Each propeller of a toy quadcopter needs a removable guard above it: 800,000 a year, one design for all four corners.

Datum: rotor axis and top face of the frame's lower ring, in mm; 0° points to the body.

- Lower ring: radius 18.4 to 19.4. On the body side a wall rises 5.5 over 110°, with a 3.3 wire slot at 0° and 8.4 openings at ±60°.
- Loops inside the ring at ±60°: slot from radius 16.3 to the ring, from 0.7 on the body side of the centre line to 3 on the other. The bar's underside is at -1.4.
- Pad at 180°, radius 17.4, top at -1.6, in a slot 3.3 wide. A 1.4 screw stands 2.8 above it. The ring is cut away 6 wide there.
- Propeller: radius 16.1, tips no lower than 2.6, hub top at 8.9.
- Body shell: its edge stands at radius 20 beside the guard; above, it overhangs at 9.7, in to radius 18.8.

It must come off with one screw, sliding outward and up. It takes 15 N horizontally from any side.

One screw has to hold a guard on three legs, so the two inner legs hook and only the outer one is screwed. Rigid toes, 1.2 mm long, lie under the loops with 0.1 mm of play. Sliding the guard 1.5 mm outward moves each toe 1.3 mm along its loop, which frees it and clears the shell.

It is injection-moulded in a PC/ABS that yields at 55 MPa or more. The top ring is 1.4 wide and 2 high. A three-pointed star braces it and passes 1.6 mm above the hub. Each spoke narrows outward but is 1.6 deep at its tip, nearly as deep as the ring. Two ribs stiffen each leg. The screw boss ends 1.4 mm below the blade tips. A skirt closes the gap above the body-side wall, and a tab fills the upper part of the wire slot.

The side knock decides the material: I estimate 38 MPa for 15 N from the front, but about 50 MPa from the side. ABS yields at 40 MPa, so in ABS the guard would miss the 15 N from the side, with a stress a quarter over the yield, and could stay bent. The PC/ABS takes it, though its yield is only a tenth above the estimated stress, so no weaker grade will do. It suits the same 1.1 mm screw hole, and makes the guard about 0.1 g heavier, at 1.0 g.

CAD program (CadQuery, mm):

```python
"""Guard, moulded in a PC/ABS that yields at 55 MPa or more."""

import math
import cadquery as cq

DRAFT = 0.75
GAP, PLAY = 0.1, 0.2  # between mouldings: on each side of a seat, and where several tolerances add up
LEAN = math.tan(math.radians(DRAFT))
SEAM_Z = 24
DECK_Z = 16
RING_IN, RING_OUT, RING_TOP = 18.4, 19.4, 18.5
RING_MID = (RING_IN + RING_OUT) / 2
DUCT_ARC = 110
LEG_ANGLE = 60
BRACKET_Z = 17.1
GUARD_SCREW_X = 17.4
GUARD_PAD_Z = (15.7, 16.9)
CHEEK_X = 16.6
NOTCH_W = 3.3
GUARD_IN, GUARD_OUT, GUARD_Z, GUARD_TOP = 18.5, 19.9, 26, 28
LEG_OUT, LEG_W, TONGUE_W = 19.6, 8.2, 5.8
RIB_X, RIB_Y, RIB_W = 17.9, 3.35, 1.1
GUARD_BOSS_D, GUARD_BOSS_TOP = 3.1, 19.7  # the boss stays under the blades' path
LUG_X, LUG_Y, LUG_Z, TOE = (17.2, 18.25), (-0.6, 1.6), (15.6, 20.5), 1.2  # a rigid lug, whose toe slides under the bracket
TAB_Z, TAB_STEP_Z = 20, 21.8
STAR_BEVEL = 0.7
STAR_ROWS = [(-0.5, 30.3, 3.4, 29), (6, 30, 2.8, 28.7), (12.5, 29.2, 2.1, 27.6), (19, 27.7, 1.2, 26.1)]
HALO_R, HALO_D, HALO_Z = 6.3, 1.2, 29.2
PILOT_D = 1.1


def outline(plane, points, origin=(0, 0, 0)):
    """A closed outline of straight lines on a plane."""
    return cq.Workplane(plane, origin=origin).polyline(points).close()


def turned(profile, arc=360):
    """A profile (r, z) revolved about z; an arc lies evenly about +x."""
    start = -arc / 2 if arc < 360 else 180
    return outline("XZ", profile).revolve(arc, (0, 0, 0), (0, 1, 0)).rotate((0, 0, 0), (0, 0, 1), start)


def oblong(x0, x1, y0, y1):
    return [(x0, y0), (x1, y0), (x1, y1), (x0, y1)]


def both_sides(half):
    """A closed plan outline from its +x half."""
    return half + [(-x, y) for x, y in reversed(half) if x]


def at_thirds(shape, start=0):
    """Three copies of a shape, evenly about z."""
    return cq.Workplane("XY").polarArray(0, start, 360, 3).eachpoint(lambda loc: shape.val().moved(loc))


def at_inner_legs(shape):
    """A leg's feature on each of the two legs beside the duct wall."""
    one = shape.rotate((0, 0, 0), (0, 0, 1), LEG_ANGLE)
    return one.add(one.mirror("XZ"))


def at_outer_leg(shape):
    return shape.rotate((0, 0, 0), (0, 0, 1), 180)


def leg_window():
    """What a guard's leg takes up above the lower ring, seen along the radius."""
    leg, rise = LEG_W / 2, (GUARD_Z - RING_TOP) * LEAN
    return outline("YZ", both_sides([(leg + rise, GUARD_Z), (leg, RING_TOP)]), (CHEEK_X, 0, 0)).extrude(4.5)


def tongue_window():
    """What the outer leg's tongue takes up in the lower ring; it is notched over the screw's pad."""
    tongue, notch = TONGUE_W / 2, GUARD_BOSS_D / 2 + GAP
    half = [(tongue, RING_TOP), (tongue - 0.04, DECK_Z), (notch, DECK_Z), (notch, GUARD_PAD_Z[1])]
    return (
        outline("YZ", both_sides(half), (CHEEK_X, 0, 0))
        .extrude(4.5)
        .cut(turned(oblong(0, RING_IN, DECK_Z - 2, RING_TOP + 1)))
    )


def across(profile, width, narrower):
    """A profile (r, z) on a spoke's middle plane, with draft: width at the ring's top, narrowing downward."""
    half = [(width / 2 + narrower * (z - RING_TOP), z) for z in (SEAM_Z + 2, -1)]
    return (
        outline("XZ", profile)
        .extrude(width, both=True)
        .intersect(outline("YZ", both_sides(half)).extrude(GUARD_OUT + 2))
    )


def make_guard():
    """Top ring with its star, three ribbed legs, and the skirt that closes the duct wall; +x points to the body.
    The top face of the frame's lower ring, the brief's datum, is at z = 18.5 (RING_TOP).
    The inner legs hook under the frame's brackets and the outer one is screwed, so a guard fits one way only."""
    rows = []
    for x, top, width, under in STAR_ROWS:
        half = [(width / 2 - 0.05, under), (width / 2, top - STAR_BEVEL), (width * 0.3, top)]
        rows.append(cq.Wire.makePolygon([cq.Vector(x, y, z) for y, z in both_sides(half)], close=True))
    mitre = GUARD_OUT * math.tan(math.radians(LEG_ANGLE))
    wedge = outline("XY", [(0, 0), (GUARD_OUT, -mitre), (GUARD_OUT, mitre)], (0, 0, GUARD_Z - 1)).extrude(7)
    spoke = cq.Workplane(obj=cq.Solid.makeLoft(rows)).intersect(wedge)

    stays = (
        turned(oblong(RING_IN - 1, GUARD_OUT + 1, SEAM_Z + PLAY, GUARD_Z), DUCT_ARC)
        .union(at_thirds(leg_window(), LEG_ANGLE))
        .union(at_outer_leg(tongue_window()))
        .union(across(oblong(RING_IN - 1, GUARD_OUT + 1, TAB_Z, GUARD_Z - 1), NOTCH_W - 2 * PLAY, LEAN))
        .cut(outline("XZ", oblong(RING_IN - 2, RING_MID - 0.3, TAB_Z - 1, TAB_STEP_Z)).extrude(NOTCH_W, both=True))
    )

    length, rib_top_w = GUARD_IN - RIB_X - 0.1, RIB_W - 2 * (GUARD_Z - RING_TOP) * LEAN
    rib = (
        cq.Workplane("XY", origin=((GUARD_IN - RIB_X) / 2 - 0.05, 0, RING_TOP))
        .slot2D(length + RIB_W, RIB_W)
        .workplane(offset=GUARD_Z - RING_TOP)
        .slot2D(length + rib_top_w, rib_top_w)
        .loft()
    )

    (back, face), (near, far), (foot, top), catch = LUG_X, LUG_Y, LUG_Z, BRACKET_Z - GAP
    hook = [(near, RING_TOP), (near, catch), (near - TOE + 0.4, catch), (near - TOE, catch - 0.3), (near - TOE, foot + 0.3), (near - TOE + 0.3, foot),
            (far - 0.3, foot), (far, foot + 0.3), (far, RING_TOP)]
    root = [(back, RING_TOP), (RING_MID, RING_TOP), (RING_MID, top + 1.5), (back, top - 0.8)]
    lug = (
        outline("YZ", hook, (back, 0, 0))
        .extrude(face - back)
        .union(outline("XZ", root, (0, near, 0)).extrude(near - far))
    )

    boss_h = GUARD_BOSS_TOP - GUARD_PAD_Z[1]
    seat = cq.Workplane("XY", origin=(GUARD_SCREW_X, 0, GUARD_PAD_Z[1]))
    boss = (
        seat.circle(GUARD_BOSS_D / 2)
        .extrude(boss_h)
        .union(
            cq.Workplane("XY", origin=(GUARD_SCREW_X, 0, GUARD_PAD_Z[1]))
            .box(RING_MID - GUARD_SCREW_X, GUARD_BOSS_D, boss_h, centered=(False, True, False))
        )
        .cut(pilot_hole(GUARD_PAD_Z[1], GUARD_BOSS_TOP).translate((GUARD_SCREW_X, 0, 0)))
    )

    drop = (GUARD_Z - DECK_Z) * LEAN
    wall = turned([(GUARD_IN - drop, DECK_Z), (LEG_OUT - drop, DECK_Z), (LEG_OUT, GUARD_Z), (GUARD_IN, GUARD_Z)])
    part = (
        stays.intersect(wall.rotate((0, 0, 0), (0, 0, 1), LEG_ANGLE))
        .union(across([(RING_MID, TAB_Z), (GUARD_OUT - PLAY, TAB_Z), (GUARD_OUT - GAP, GUARD_Z), (RING_MID, GUARD_Z)], NOTCH_W - 2 * PLAY, LEAN))
        .union(turned([(GUARD_IN, GUARD_Z), (GUARD_OUT, GUARD_Z), (GUARD_OUT - 0.03, GUARD_TOP - 0.15), (GUARD_OUT - 0.18, GUARD_TOP), (GUARD_IN + 0.04, GUARD_TOP)]))
    )
    for y in (RIB_Y, -RIB_Y):
        part = part.union(at_thirds(rib.translate((RIB_X, y, 0)), LEG_ANGLE))
    return (
        part.union(at_inner_legs(lug))
        .union(at_outer_leg(boss))
        .union(at_thirds(spoke))
        .union(cq.Workplane(obj=cq.Solid.makeTorus(HALO_R, HALO_D / 2, cq.Vector(0, 0, HALO_Z), cq.Vector(0, 0, 1))))
    )


def pilot_hole(foot, top):
    """A screw's hole right through a hanging boss, widened at its foot."""
    return turned([(0, foot - 0.1), (PILOT_D / 2 + 0.3, foot - 0.1), (PILOT_D / 2, foot + 0.2), (PILOT_D / 2, top), (0, top)])


result = make_guard()
```
